- Rear wall of the box-shaped steel pedestal under a palletizing arm. It carries one edge of the plate that the arm stands on.
- Datum: floor level, and the arm's turning axis at y = 0.
- Below: floor plate, top at 19 mm. Sides: walls with inner faces at y = −403.65 and +558.65.
- The 25.4 mm seat plate meets the wall's inner face over its full width, with its top at 1,300.
- A cover lies on the pedestal at 1,472. It is open at the rear over y = ±250.
- The arm's cable duct, 224 wide, passes out through this wall between 1,305 and 1,452.
- Worst load from the seat: 42 kN downward, in an emergency stop.
- Indoors, sawdust. 400 a year.

The wall has to carry the seat's edge and let the cable duct out. I cut it by laser from 6.35 mm S235, weld it to its neighbours and paint it after welding. It is 962.3 wide, so it fits between the side walls, and runs from 19 to 1,472.

Under 42 kN the plate sees 42,000 / (962 × 6.35) = 7 MPa. With its sides welded, a plate this wide and thin buckles at about 33 MPa, so it needs no ribs.

The way out for the duct is a notch, open at the top, so the arm's base can be lowered in with its duct attached. The notch is 500 wide, in line with the cover's opening, and its floor is level with the seat at 1,300. Its two lower corners have a radius of 8.

CAD program (build123d, mm):

```python
"""Duct wall, drawn flat: x is the brief's y, y is the height above the floor, and z runs outward from the inner face."""

import math
from build123d import *

PEDESTAL_H = 1300  # top of the seat plate, where the arm stands
PITCH = {3: 0.5, 4: 0.7, 5: 0.8, 6: 1, 8: 1.25, 10: 1.5, 12: 1.75, 16: 2, 20: 2.5, 24: 3}
CLEAR = {3: 3.4, 4: 4.5, 5: 5.5, 6: 6.6, 8: 9, 10: 11, 12: 13.5, 16: 17.5, 20: 22}
TAP_DRILL = {3: 2.5, 4: 3.3, 5: 4.2, 6: 5, 8: 6.8, 10: 8.5, 12: 10.2, 16: 14, 20: 17.5, 24: 21}
CAP_HEAD = {3: (5.5, 2.5), 4: (7, 3), 5: (8.5, 4), 6: (10, 5), 8: (13, 6), 10: (16, 8), 12: (18, 10), 16: (24, 14), 20: (30, 17)}  # ISO 4762: head, key


def outline(corners):
    """A face through corners (x, y) or (x, y, radius)."""
    points = [Vector(c[0], c[1]) for c in corners]
    if sum(a.cross(b).Z for a, b in zip(points, points[1:] + points[:1])) < 0:
        return outline(corners[::-1])
    bends = []
    for k, (p, corner) in enumerate(zip(points, corners)):
        r = corner[2] if len(corner) > 2 else 0
        back, on = (points[k - 1] - p).normalized(), (points[(k + 1) % len(points)] - p).normalized()
        half = math.acos(max(-1, back.dot(on))) / 2
        bends.append([p + back * (r / math.tan(half)), p + (back + on).normalized() * (r / math.sin(half) - r), p + on * (r / math.tan(half))] if r else [p])
    edges = []
    for bend, after in zip(bends, bends[1:] + bends[:1]):
        edges += [Edge.make_three_point_arc(*bend)] if len(bend) > 1 else []
        edges += [Edge.make_line(bend[-1], after[0])] if (bend[-1] - after[0]).length > 1e-6 else []
    return Face(Wire(edges))


def turned(profile, at=Location()):
    """A profile of (radius, z) or (radius, z, fillet) revolved about z."""
    with BuildPart() as part:
        revolve(Plane.XZ * outline(profile), Axis.Z)
    return at * part.part.solid()


def drill_of(holes):
    """The drill's diameter, and the depth of its full diameter."""
    if holes.kind == "tap":
        return holes.size - holes.fine if holes.fine else TAP_DRILL[holes.size], max(holes.passage, holes.depth + 3 * PITCH[holes.size])
    return (CLEAR[holes.size], holes.depth) if holes.kind == "clear" else (math.ceil(2 * holes.size - 1) / 2 if holes.size > 13 else round(holes.size - 0.2, 1), holes.depth + 2)


def counterbore_of(holes):
    return CAP_HEAD[holes.size][0] + (1.5 if holes.size < 16 else 8)


def spots(holes, depth=0):
    return [holes.at * Pos(x, y, -depth) for x, y in holes.spots]


def drilled(*patterns):
    cuts = []
    for holes in patterns:
        d, deep = drill_of(holes)
        profile = [(0, -deep - 0.3 * d), (d / 2, -deep)]
        if holes.kind == "stop":
            profile = [(0, -holes.depth - 0.3 * d), (d / 2, -holes.depth), (holes.size / 2, -holes.depth)]
        elif holes.kind != "clear":
            profile += [(d / 2, -holes.depth), (holes.size / 2, -holes.depth)]
        if holes.sunk:
            profile += [(profile[-1][0], -holes.sunk), (counterbore_of(holes) / 2, -holes.sunk)]
        r = profile[-1][0]
        profile += [(r, r - holes.mouth / 2), (holes.mouth / 2, 0)] if holes.mouth else [(r, 0)]
        cut = turned(profile + [(0, 0)])
        cuts += [at * cut for at in spots(holes)]
    return cuts


def plate(corners, thick, rounds=(), windows=(), holes=(), edge=0):
    """A cut plate, with round holes (d, places), windows, holes that are drilled afterwards, and a chamfer on its cut edges."""
    with BuildPart() as part:
        with BuildSketch():
            add(outline(corners))
            for window in windows:
                add(outline(window), mode=Mode.SUBTRACT)
            for d, places in rounds:
                with Locations(*places):
                    Circle(d / 2, mode=Mode.SUBTRACT)
        extrude(amount=thick)
        if edge:
            chamfer(part.faces().filter_by(Plane.XY).edges(), edge)
        if holes:
            add(drilled(*holes), mode=Mode.SUBTRACT)
    return part.part


STAND_Y0 = -410
STAND_Y1 = 565
STAND_H = PEDESTAL_H + 172
STAND_WALL = 6.35
SOLE_T = 19.05
INNER_Y0, INNER_Y1 = STAND_Y0 + STAND_WALL, STAND_Y1 - STAND_WALL

notch = [(250, STAND_H), (250, PEDESTAL_H, 8), (-250, PEDESTAL_H, 8), (-250, STAND_H)]

result = plate([(INNER_Y0, SOLE_T), (INNER_Y1, SOLE_T), (INNER_Y1, STAND_H), *notch, (INNER_Y0, STAND_H)], STAND_WALL)
```
